A small hinged link carries a helicopter's swashplate round with the mast at 1,200 rpm, and this part is its elbow end. Taking the elbow's axis as datum, a ball must sit 30 mm away, square to that axis; it comes in a bought rod end whose M3-threaded shank ends 18 mm short of the ball's centre. On the elbow, a 5 mm thick arm turns on a flanged bush 6 mm long overall, which an M3 x 12 screw clamps against this part's side. Bearing drag and centrifugal force stay under 10 N, every gram spins off-centre, and the series is 20 a year.

With less than 10 N to carry, size follows from the threads and the link's length. The body ends 12 mm from the elbow's axis, so that the rod end's shank, run up against it, sets the ball at 12 + 18 = 30 mm. The ball's bolt points at the mast, square to the elbow's axis, and the threads seldom stop the eye facing that way, so the shank is then turned back until it does. That takes less than a turn and adds under 0.5 mm, which the hinged link takes up; once bolted, the rod end cannot unscrew.

An M3 thread, 7 mm deep, enters that end face for a stud. With the shank turned back nothing jams the stud, which could creep into the rod end, so it is set in this part with thread lock. The tip of its drill stops about 1.7 mm short of the cross hole. The cross hole is threaded M3 through the full 6 mm of thickness, which is just what an M3 x 12 screw has left after the 6 mm bush. The screw clamps the bush hard, and the arm turns on it freely.

The section is 8 x 6 mm, and the elbow end is rounded to a radius of 3.9 mm to clear its neighbours as it swings. 7075 keeps the off-centre mass to about 2 g and holds fine threads. It is milled from plate in two set-ups, with the end thread made in a jig.

The part in FreeCAD (millimetres):

```python
"""Driver knuckle."""

from math import radians, tan

import FreeCAD as App
import Part
from FreeCAD import Vector

PITCH = {3: 0.5, 4: 0.7, 5: 0.8, 6: 1.0}
THREAD = {3: 7, 4: 9.5}  # depth of blind threads
X = Vector(1, 0, 0)
ROD_END_L = 18
DRIVER_LINK = 30
DRIVER_LUG = 6


def tapped(point, way, size, depth=None):
    """A blind thread, with the tap drill two pitches deeper."""
    depth, r = depth or THREAD[size], (size - PITCH[size]) / 2
    floor = depth + 2 * PITCH[size]
    thread = Part.makeCylinder(size / 2, depth, point, way)
    drill = Part.makeCylinder(r, floor - depth, point + way * depth, way)
    tip = Part.makeCone(r, 0, r / tan(radians(59)), point + way * floor, way)
    return thread.multiFuse([drill, tip]).removeSplitter()


KNUCKLE_L = DRIVER_LINK - ROD_END_L

part = Part.makeBox(KNUCKLE_L + 4, 8, DRIVER_LUG, Vector(-4, -4, -DRIVER_LUG / 2))
corners = [e for e in part.Edges if e.BoundBox.ZLength > DRIVER_LUG / 2 and abs(e.CenterOfMass.x + 4) < 0.01
           and abs(e.CenterOfMass.z) < 0.01 and abs(abs(e.CenterOfMass.y) - 4) < 0.01]
part = part.makeFillet(3.9, corners)
part = part.cut(Part.makeCylinder(1.5, DRIVER_LUG + 2, Vector(0, 0, -DRIVER_LUG / 2 - 1)))
part = part.cut(tapped(Vector(KNUCKLE_L, 0, 0), -X, 3))

result = part
Part.show(result)
```
